This lid closes a window robot's vacuum chamber and carries its fan. Datum: robot centre, z from the glass.

Repeated at 180°:
- Chamber wall, top z 32.1, centre line (-31.5,109), (-6,124.5), (17,124.5), (30,114.8), (50.5,114.8), (61,90), (61,35), (31.5,35); gasket 3.2 x 2 mm.
- Screw bosses, z 33.5: (-38,103), (13,131), (40.5,121.5), (56,28).
- Motor: radius 13.9 about x 43, z 37, from y 37.7 to 85.7.
- Gearbox tops: radius 15.5 at (27.5,96.5), z 41.4; radius 17.9 at (8.6,104.4), z 36.3; radius 7 at (0,75), z 37.1; tunnel 11.4 wide, x 43, to y 112.5, z 42.4.

Single:
- Fan housing: bore 79.2, foot z 36.9, four screws at radius 47 from 20°; 2 mm gasket.
- Turning impeller eye: bore 27, from z 36.5.
- Board: underside z 41, screw (20,56).
- Sensor port: 3 mm, (-20,99), tip z 32.5, O-ring 3 x 1.5.

Suction 2,800 Pa; motors inside, so flame-retardant. The packed robot must survive a 0.8 m drop. 50,000 yearly.

The chamber covers about 0.0196 m², so 2,800 Pa presses the lid inward with some 55 N. A flat plate would have to clear the motors at z 51, above the fan's foot. I keep a 2 mm deck at z 33.5 and raise 1.6 mm hoods only over motors and gearboxes. Their curved skins also stiffen it; a low rib grid backs the flat patches beside them.

Injection moulding in flame-retardant ABS makes hoods, bosses and air funnel in one shot, all drawn along z. The deck squeezes the 2 mm gasket to 1.4 mm on the wall, inside a lip that runs round its outer edge.

The funnel enters the impeller's eye by 1.8 mm with about 0.8 mm radial gap, which limits air running back. Four bosses set the fan's foot 1.4 mm over the deck, so its gasket is squeezed equally; a round spigot centres the housing. The sensor's O-ring sits in a 5.5 mm bore. Ribs in the motor hoods stand 0.4 mm off the cans and catch them in a drop.

CAD program (build123d, mm):

```python
"""Chamber lid."""

import math
from build123d import *

WALL = 2
DRAFT = 1
RIB = 1.4
RIB_DRAFT = 0.6
CORNER_R, ROOT_R, CLOSE_R = WALL / 2, WALL / 4, WALL / 8  # inside corners: between walls, under ribs and bosses, and where another piece lies close
PAD_Y = 75
DOWN = (Align.CENTER, Align.CENTER, Align.MAX)
OUTWARD = (Align.MIN, Align.CENTER)


def slope(angle):
    return math.tan(math.radians(angle))


def polar(r, angle):
    return r * math.cos(math.radians(angle)), r * math.sin(math.radians(angle))


SHELL_Y = 74
SEAM_R = 71.5
LONG_SCREW = 9.5
SHORT_SCREW = 8
PILOT_D = 2.4
CLEAR_D = 3.3
BOSS_D = 6
LID_EARS = [(-38, 103, -10), (13, 131, -90), (40.5, 121.5, -90), (56, 28, 90)]  # place, and the way to the chamber wall
EAR_D = 8
MOTOR_X, MOTOR_Y, MOTOR_Z = 43, 80.5, 37
MOTOR = dict(d=27.7, length=37.8, cap=5.5, tabs=5, shaft=2.3, reach=12, boss=10, boss_h=2, screws=8, thread=2.5)
STOP_Y = MOTOR_Y - 28
STOP_PLAY = 0.4
WORM_MODULE = 0.7
WORM_STARTS = 2
WORM_PITCH_D = 5.8
LEAD_ANGLE = math.degrees(math.asin(WORM_STARTS * WORM_MODULE / WORM_PITCH_D))
WORM_LEAD = math.pi * WORM_PITCH_D * slope(LEAD_ANGLE)
WORM_Y = MOTOR_Y + 3
WORM_MESH = 13
WORM_L = 27.2
CLUSTER_TEETH = 35
FIRST_MODULE, FIRST_PINION, MIDDLE_TEETH = 0.8, 13, 38
LAST_MODULE, LAST_PINION, GEAR_TEETH = 1, 12, 49
SWELL = 0.1  # the nylon gear grows in damp air
CLUSTER_PITCH_D = CLUSTER_TEETH * WORM_LEAD / WORM_STARTS / math.pi
FIRST_CENTRES = FIRST_MODULE * (FIRST_PINION + MIDDLE_TEETH) / 2 + SWELL
LAST_CENTRES = LAST_MODULE * (LAST_PINION + GEAR_TEETH) / 2 + SWELL
PAD_AT, CLUSTER_AT = (0, PAD_Y), (MOTOR_X - (CLUSTER_PITCH_D + WORM_PITCH_D) / 2, WORM_Y + WORM_MESH)
TRAIN_SPAN = math.dist(PAD_AT, CLUSTER_AT)
LAST_ANGLE = math.degrees(math.acos(CLUSTER_AT[0] / TRAIN_SPAN) + math.acos((TRAIN_SPAN**2 + LAST_CENTRES**2 - FIRST_CENTRES**2) / (2 * TRAIN_SPAN * LAST_CENTRES)))
MIDDLE_AT = (polar(LAST_CENTRES, LAST_ANGLE)[0], PAD_Y + polar(LAST_CENTRES, LAST_ANGLE)[1])
CLUSTER = dict(at=CLUSTER_AT, foot=29.5, web=34.9, top=39.4, rim=9.8, pin=22.2)
MIDDLE = dict(at=MIDDLE_AT, foot=22.1, web=29.8, top=34.3, rim=11.9, pin=17.2)
GEAR_HUB_D = 14.5
CASE_WALL = 1.4
ROOF_PLAY = 0.6
MIDDLE_ROOM = (MIDDLE_AT, 16.5, MIDDLE["top"])
CLUSTER_ROOM = (CLUSTER_AT, 14.1, CLUSTER["top"])
HUB_ROOM_D = GEAR_HUB_D + 1.5
TAB_T = 3.1
TUNNEL_W, TUNNEL_Y, TUNNEL_Z = 8.6, (MOTOR_Y + TAB_T + 0.13, WORM_Y + WORM_L + 0.4), MOTOR_Z + 4
CHAMBER_X, CHAMBER_END, CHAMBER_STEP, CHAMBER_SIDE, CHAMBER_BACK = 31.5, 124.5, 114.8, 61, 35
CHAMBER = [(-CHAMBER_X, 109, 20), (-6, CHAMBER_END, 14), (17, CHAMBER_END, 12), (30, CHAMBER_STEP, 6), (50.5, CHAMBER_STEP, 5),
           (CHAMBER_SIDE, 90, 8), (CHAMBER_SIDE, CHAMBER_BACK, 4), (CHAMBER_X, CHAMBER_BACK, 4)]
CHAMBER_Z, DECK_Z = 32.1, 33.5
DECK_TOP = DECK_Z + WALL
GASKET_W = 3.2
LID_FLANGE = 2.9
HUMP_R, HUMP_BACK, HUMP_FRONT, HUMP_CORNER = 15.5, CHAMBER_BACK + 1.8, MOTOR_Y + 6, 4
HOOD_WALL, HOOD_PLAY, LOW_HOOD_Z = 1.6, 0.5, 37.6
HOOD_CORNER = HOOD_WALL / 2
GRID_X, GRID_Y, GRID_H = (-21, 0, 18), (56, 75, 91), 1.5
FAN_R = 39.6
FAN_FOOT_R = 43.5
FAN_FOOT_Z = 36.9
FAN_SCREW_R = 47
FAN_SCREW_ANGLE = 20
FUNNEL_R, FUNNEL_Z, EYE_PLAY, SPIGOT_PLAY = 11.5, 38.3, 0.8, 0.2
EYE_R = 13.5
BOARD_T = 1.6
BOARD_Z = 41
BOARD_LID_POST = (20, 56)
SENSOR_AT = (-20, 99)
SENSOR_H = 3.5
SENSOR_PORT_D = 3
SENSOR_SEAT_D = 5.5
SENSOR_SEAT_Z = 35.2


def both_ends(*places):
    """Places at drive A and their twins at drive B."""
    return [(side * p[0], side * p[1]) for side in (1, -1) for p in places]


LID_SCREWS = both_ends(*LID_EARS)
FAN_SCREWS = [polar(FAN_SCREW_R, FAN_SCREW_ANGLE + 90 * k) for k in range(4)]


def turned(*points):
    """A solid of revolution about z from (r, z) corners."""
    with BuildPart() as solid:
        with BuildSketch(Plane.XZ):
            Polygon(*points, align=None)
        revolve(axis=Axis.Z)
    return solid.part


def peg(d, root, tip, draft=RIB_DRAFT):
    """A boss or a core pin along z, d across at its tip."""
    return turned((0, root), (d / 2 + abs(tip - root) * slope(draft), root), (d / 2, tip), (0, tip))


def pilot(mouth, bottom):
    """The tapered hole in which a thread-forming screw grips."""
    return peg(PILOT_D - 2 * abs(mouth - bottom) * slope(RIB_DRAFT), mouth, bottom)


def hoop(inner, outer, root, tip, draft=DRAFT):
    """A round wall along z with these radii at its tip."""
    grow = abs(tip - root) * slope(draft)
    return turned((inner - grow, root), (outer + grow, root), (outer, tip), (inner, tip))


def blade(length, width, root, tip, draft=RIB_DRAFT):
    """A rib or a core blade along z with these sizes at its tip."""
    grow = 2 * abs(tip - root) * slope(draft)
    with BuildPart() as solid:
        with BuildSketch(Plane.XY.offset(root)):
            Rectangle(length + grow, width + grow)
        with BuildSketch(Plane.XY.offset(tip)):
            Rectangle(length, width)
        loft(ruled=True)
    return solid.part


def inside_corners(solid, z=None):
    """The edges along which two faces meet in a sharp inside corner; with z, those that lie at that height."""
    normals, corners = {}, []
    for face in solid.faces():
        for edge in face.edges():
            if z is None or all(abs((edge @ share).Z - z) < 0.01 for share in (0, 0.5, 1)):
                normal = face.normal_at(edge @ 0.5)
                if edge in normals and normal.cross(normals[edge]).dot(edge % 0.5) < -0.3:
                    corners.append(edge)
                normals[edge] = normal
    return corners


def domed(solid, radius, end=-1):
    """The solid with the edges of its top face rounded, or with end = 0 those of its foot."""
    with BuildPart() as body:
        add(solid)
        fillet(body.faces().sort_by(Axis.Z)[end].edges(), radius)
    return body.part


def ears(places, d):
    """Lugs at (x, y, way), each reaching along its way to what carries it."""
    with BuildSketch() as lugs:
        with Locations(*[Location((x, y), way) for x, y, way in places]):
            Circle(d / 2)
            Rectangle(d, d, align=OUTWARD)
    return lugs.sketch


def rounded_outline(corners):
    """A polygon from (x, y, corner radius); a corner without a radius stays sharp."""
    with BuildSketch() as outline:
        Polygon(*[c[:2] for c in corners], align=None)
        for x, y, radius in (corner for corner in corners if len(corner) == 3):
            fillet(outline.vertices().sort_by_distance((x, y, 0))[0], radius)
    return outline.sketch


def chamber_corners(grow):
    """The chamber wall's centre line moved outward by grow, as (x, y, corner radius), clockwise."""
    line = [(side * x, side * y, r) for side in (1, -1) for x, y, r in CHAMBER]
    corners = []
    for before, (x, y, r), after in zip(line[-1:] + line, line, line[1:] + line[:1]):
        a, b = Vector(x - before[0], y - before[1]).normalized(), Vector(after[0] - x, after[1] - y).normalized()
        out = Vector(-a.Y - b.Y, a.X + b.X) * (grow / (1 + a.dot(b)))
        corners.append((x + out.X, y + out.Y, r - grow * math.copysign(1, a.cross(b).Z)))
    return corners


def chamber_plan(grow):
    return rounded_outline(chamber_corners(grow)[::-1])


def hump(grow):
    """The room over a drive motor, or the skin that lies grow outside it."""
    radius, back, front = HUMP_R + grow, HUMP_BACK - grow, HUMP_FRONT + grow
    (x, z), drop = polar(radius, DRAFT), DECK_Z - MOTOR_Z
    foot = x + (z - drop) * slope(DRAFT)
    with BuildPart() as solid:
        with BuildSketch(Plane.XZ.offset(-front - 1)), Locations((MOTOR_X, MOTOR_Z)):
            with BuildSketch(mode=Mode.PRIVATE) as arch:
                with BuildLine():
                    ThreePointArc((x, z), (0, radius), (-x, z))
                    Polyline((-x, z), (-foot, drop), (foot, drop), (x, z))
                make_face()
            add(arch.sketch)
        extrude(amount=front - back + 2)
        with BuildSketch(Plane.XY.offset(DECK_Z)), Locations((MOTOR_X, (front + back) / 2)):
            RectangleRounded(2 * radius + 1, front - back, HUMP_CORNER + grow)
        extrude(amount=radius - drop + 1, taper=DRAFT, mode=Mode.INTERSECT)
        fillet([edge for edge in solid.edges() if edge.center().Z > MOTOR_Z + radius / 2], HOOD_CORNER + grow)
    return solid.part


def hood(grow):
    """The room over a gearbox, or the skin that lies grow outside it."""
    out = CASE_WALL + HOOD_PLAY + grow
    hub_d, corner = HUB_ROOM_D + 2 * out, HOOD_CORNER + grow
    with BuildPart() as tunnel:
        with BuildSketch(Plane.XY.offset(DECK_Z)), Locations((MOTOR_X, sum(TUNNEL_Y) / 2)):
            RectangleRounded(TUNNEL_W + 2 * out + 0.3, TUNNEL_Y[1] - TUNNEL_Y[0] + 2 * out + 0.3, 1.2 + grow)
        extrude(amount=TUNNEL_Z + out - DECK_Z, taper=DRAFT)
    with BuildPart() as low:
        for at, d in ((MIDDLE_AT, 2 * (MIDDLE_ROOM[1] + out)), (PAD_AT, hub_d)):
            with Locations(at):
                add(peg(d, DECK_Z, LOW_HOOD_Z + grow, DRAFT))
        with Locations(Location(PAD_AT, LAST_ANGLE)), Locations((LAST_CENTRES / 2, 0)):
            add(blade(LAST_CENTRES, hub_d - 3, DECK_Z, LOW_HOOD_Z + grow, DRAFT))
        fillet(inside_corners(low), CORNER_R + HOOD_WALL - grow)
    with BuildPart() as solid:
        with Locations(CLUSTER_AT):
            add(domed(peg(2 * (CLUSTER_ROOM[1] + out), DECK_Z, CLUSTER["top"] + ROOF_PLAY + out, DRAFT), corner))
        add(domed(tunnel.part, corner))
        add(domed(low.part, corner))
    return solid.part


def funnel_bore():
    return turned((0, DECK_Z), (FUNNEL_R + 2.5, DECK_Z), (FUNNEL_R + 0.8, DECK_Z + 1), (FUNNEL_R + 0.1, DECK_TOP + 0.5), (FUNNEL_R, FUNNEL_Z), (0, FUNNEL_Z))


fan_boss_z, board_boss_z = FAN_FOOT_Z + WALL - LONG_SCREW - 0.8, BOARD_Z + BOARD_T - SHORT_SCREW - 0.7
lip_z = CHAMBER_Z + 0.1
with BuildPart() as room:
    add(hump(0))
    with Locations((MOTOR_X, STOP_Y)):
        add(blade(HUMP_R, RIB, MOTOR_Z + 2 * HUMP_R, MOTOR_Z + HUMP_R / 2), mode=Mode.SUBTRACT)
    with Locations((MOTOR_X, STOP_Y, MOTOR_Z)):
        Cylinder(MOTOR["d"] / 2 + STOP_PLAY, 2 * RIB, rotation=(90, 0, 0))
    with Locations((0, 0, DECK_Z)):
        Box(4 * SEAM_R, 6 * SHELL_Y, DECK_Z, align=DOWN, mode=Mode.SUBTRACT)
    add(hood(0))
with BuildPart() as lip:  # round the gasket
    with BuildSketch(Plane.XY.offset(lip_z)):
        add(chamber_plan(LID_FLANGE))
    extrude(amount=DECK_Z + WALL / 2 - lip_z)
    with BuildSketch(Plane.XY.offset(lip_z)):
        add(chamber_plan(GASKET_W / 2 + 0.1))
    extrude(amount=DECK_Z - lip_z, mode=Mode.SUBTRACT)
    fillet(inside_corners(lip, DECK_Z), CLOSE_R)
with BuildPart() as grid:  # ribs over the output gear, on their patch of the deck
    middle, span = ((GRID_X[0] + GRID_X[-1]) / 2, (GRID_Y[0] + GRID_Y[-1]) / 2), (GRID_X[-1] - GRID_X[0] + RIB, GRID_Y[-1] - GRID_Y[0] + RIB)
    with Locations((*middle, DECK_TOP)):
        Box(span[0] + WALL, span[1] + WALL, WALL / 2, align=DOWN)
    with BuildSketch(Plane.XY.offset(DECK_TOP)) as bars:
        with Locations(*[(x, middle[1]) for x in GRID_X]):
            Rectangle(RIB, span[1])
        with Locations(*[(middle[0], y) for y in GRID_Y]):
            Rectangle(span[0], RIB)
        fillet(bars.vertices(), CORNER_R)
    extrude(amount=GRID_H)
    fillet(inside_corners(grid), ROOT_R)
with BuildPart() as lid:
    with BuildSketch(Plane.XY.offset(DECK_Z)):
        add(chamber_plan(LID_FLANGE))
        Circle(FAN_FOOT_R + 0.5)
        with PolarLocations(FAN_SCREW_R, 4, FAN_SCREW_ANGLE):
            Circle(EAR_D / 2 + 0.3)
        with PolarLocations(0, 2):
            add(ears(LID_EARS, EAR_D))
    extrude(amount=WALL)
    fillet(inside_corners(lid), CORNER_R)
    # funnel and spigot for the fan, and the bosses of fan, board and pressure sensor
    add(turned((0, DECK_TOP), (EYE_R - EYE_PLAY, DECK_TOP), (EYE_R - EYE_PLAY - 0.05, FUNNEL_Z), (0, FUNNEL_Z)))
    add(hoop(FAN_R - SPIGOT_PLAY - RIB, FAN_R - SPIGOT_PLAY - 0.05, DECK_TOP, FAN_FOOT_Z + WALL))
    with Locations(*FAN_SCREWS):
        add(peg(BOSS_D, DECK_TOP, FAN_FOOT_Z))
        add(peg(BOSS_D, DECK_Z, fan_boss_z - RIB))
    with Locations(BOARD_LID_POST):
        add(peg(BOSS_D, DECK_Z, board_boss_z - RIB))
    with Locations(SENSOR_AT):
        add(peg(SENSOR_SEAT_D + 3, DECK_TOP, BOARD_Z - SENSOR_H - 0.3))
    fillet(inside_corners(lid), ROOT_R)
    with PolarLocations(0, 2):
        add(hump(HOOD_WALL))
        add(hood(HOOD_WALL))
    fillet(inside_corners(lid), HOOD_CORNER)
    add(lip.part)
    with PolarLocations(0, 2):
        add(grid.part)
        add(room.part, mode=Mode.SUBTRACT)
    with Locations(BOARD_LID_POST):
        add(peg(BOSS_D, DECK_TOP, BOARD_Z))
        add(pilot(BOARD_Z, board_boss_z), mode=Mode.SUBTRACT)
    add(funnel_bore(), mode=Mode.SUBTRACT)
    with Locations(*FAN_SCREWS):
        add(pilot(FAN_FOOT_Z, fan_boss_z), mode=Mode.SUBTRACT)
    with Locations(*LID_SCREWS):
        add(peg(CLEAR_D, DECK_Z, DECK_TOP, 0), mode=Mode.SUBTRACT)
    with Locations(SENSOR_AT):  # seat for the pressure sensor's O-ring
        add(peg(SENSOR_SEAT_D, BOARD_Z, SENSOR_SEAT_Z, 0), mode=Mode.SUBTRACT)
        add(peg(SENSOR_PORT_D + 0.5, BOARD_Z, DECK_Z, 0), mode=Mode.SUBTRACT)

result = lid.part
```
